Inside a hollow column a ball nut drives a slide that runs outside, in front. We need the arm that joins them, 12 a year.

Datum: the screw's axis at the top of the nut's flange; x right, y back, z up.

- Nut: body 24 mm in diameter, 30 long, above the flange; four M4 on a 32 mm circle, at 45°.
- Slide: flat face at y -66, M4 at x 0, z 7 and 23.
- Column's front wall: y -57 to -42, with a slot 17 wide. The room behind it spans x ±40 and ends at y 52.
- End stops on x 0, y -31: a 12 mm rubber bumper from above, a 7 mm screw head from below.
- Limit vane: its foot covers x 12 to 28 at y -17, M3 at x 17, z 11.5 and 18.5.

The arm moves 152 mm and carries a rated 565 N along the screw.

The arm must pass a 17 mm slot and carry 565 N on a lever of 66 mm. I mill it in one piece from 6061-T6 plate and anodise it.

The neck is 14 mm wide, which leaves 1.5 mm on each side in the slot and still covers the 12 mm bumper. Its 30 mm height does the work in bending. At the slide's face, less the two M4 holes, the stress is 565 x 66 / 1990 = 19 MPa, far below the alloy's yield. The same height surrounds the nut's whole body.

Behind the wall the neck widens into a head 34 mm deep, bored 24.1 mm for the nut. The threads for the nut's screws are cut from below, 8 mm deep. The head reaches 22 mm to the left but 34 to the right, where its front face backs the vane's foot. Radii of 4.5 mm join neck and head. The slide's two M4 threads are 11 mm deep.

The model, in FreeCAD:

```python
"""Z nut arm. The brief's datum lies at x 0, y 191, z 1258 here; the axes point the same ways."""

import math
import FreeCAD as App
import Part
from FreeCAD import Vector

UP = Vector(0, 0, 1)
BACK = Vector(0, 1, 0)


def about(half, middle=0):
    return (middle - half, middle + half)


def row(first, pitch, count):
    return tuple(first + k * pitch for k in range(count))


def circle(d, count, z, start=0, x=0, y=0):
    return [Vector(x + d / 2 * math.cos(a), y + d / 2 * math.sin(a), z) for a in map(math.radians, row(start, 360 / count, count))]


PITCH = {2: 0.4, 3: 0.5, 4: 0.7, 5: 0.8, 6: 1, 8: 1.25, 12: 1.75}
TAP_DRILL, POINT = {3: 2.5, 4: 3.3, 5: 4.2, 6: 5, 8: 6.8, 12: 10.2}, math.tan(math.radians(31)) / 2  # a drill's point, in diameters
LEAD_IN = 0.8
VANE_SCREWS = (about(5), -11)
Z_RANGE = (-55, 97)  # the arm's travel, down and up from where it is drawn
Z_SCREW_Y = 191
Z_SHOULDER = 1390
Z_SHELF = Z_SHOULDER + 2
Z_NUT_D = 24
Z_NUT_CIRCLE = 32
Z_BUMPER_L = 7
Z_ARM_H, Z_ARM_W, Z_ARM_FACE = 30, 14, 174
Z_ARM_LOW = Z_SHELF - Z_BUMPER_L - Z_RANGE[1] - Z_ARM_H
Z_ARM_MID = Z_ARM_LOW + Z_ARM_H / 2
Z_ARM_SCREWS = about(8, Z_ARM_MID)
Z_LIMIT_X = 28
Z_VANE_SCREWS = about(3.5)
SLIDE_FLOOR = 125


def block(xs, ys, zs):
    """A box between these limits."""
    return Part.makeBox(*(abs(b - a) for a, b in (xs, ys, zs)), Vector(min(xs), min(ys), min(zs)))


def holes(d, depth, places, way):
    return [Part.makeCylinder(d / 2, depth, p, way) for p in places]


def cones(mouth, tip, depth, places, way):
    return [Part.makeCone(mouth / 2, tip / 2, depth, p, way) for p in places]


def drillings(d, depth, places, way):
    """Blind holes that end in the drill's point."""
    return holes(d, depth, places, way) + cones(d, 0, POINT * d, [p + way * depth for p in places], way)


def taps(size, depth, places, way, past=3):
    """Blind tapped holes, drilled `past` pitches deeper than their thread."""
    return drillings(TAP_DRILL[size], depth + past * PITCH[size], places, way) + holes(size, depth, places, way)


def seats(d, depth, places, way):
    """Bores with a lead-in."""
    return holes(d, depth, places, way) + cones(d + 2 * LEAD_IN, d, LEAD_IN, places, way)


def make_z_nut_arm():
    arm = block(about(Z_ARM_W / 2), (SLIDE_FLOOR, Z_ARM_FACE), (Z_ARM_LOW, Z_ARM_LOW + Z_ARM_H))
    arm = arm.fuse(block((-22, 34), (Z_ARM_FACE, 2 * Z_SCREW_Y - Z_ARM_FACE), (Z_ARM_LOW, Z_ARM_LOW + Z_ARM_H))).removeSplitter()
    corners = [Vector(x, Z_ARM_FACE, Z_ARM_MID) for x in about(Z_ARM_W / 2)]
    arm = arm.makeFillet(4.5, [e for e in arm.Edges if any(e.CenterOfMass.distanceToPoint(c) < 0.01 for c in corners)])
    cutters = seats(Z_NUT_D + 0.1, Z_ARM_H, [Vector(0, Z_SCREW_Y, Z_ARM_LOW)], UP)
    cutters += taps(4, 8, circle(Z_NUT_CIRCLE, 4, Z_ARM_LOW, 45, y=Z_SCREW_Y), UP)
    cutters += taps(4, 11, [Vector(0, SLIDE_FLOOR, z) for z in Z_ARM_SCREWS], BACK)
    cutters += taps(3, 6, [Vector(Z_LIMIT_X + VANE_SCREWS[1], Z_ARM_FACE, Z_ARM_MID + z) for z in Z_VANE_SCREWS], BACK)
    for cutter in cutters:
        arm = arm.cut(cutter)
    return arm.removeSplitter()


result = make_z_nut_arm()
Part.show(result)
```
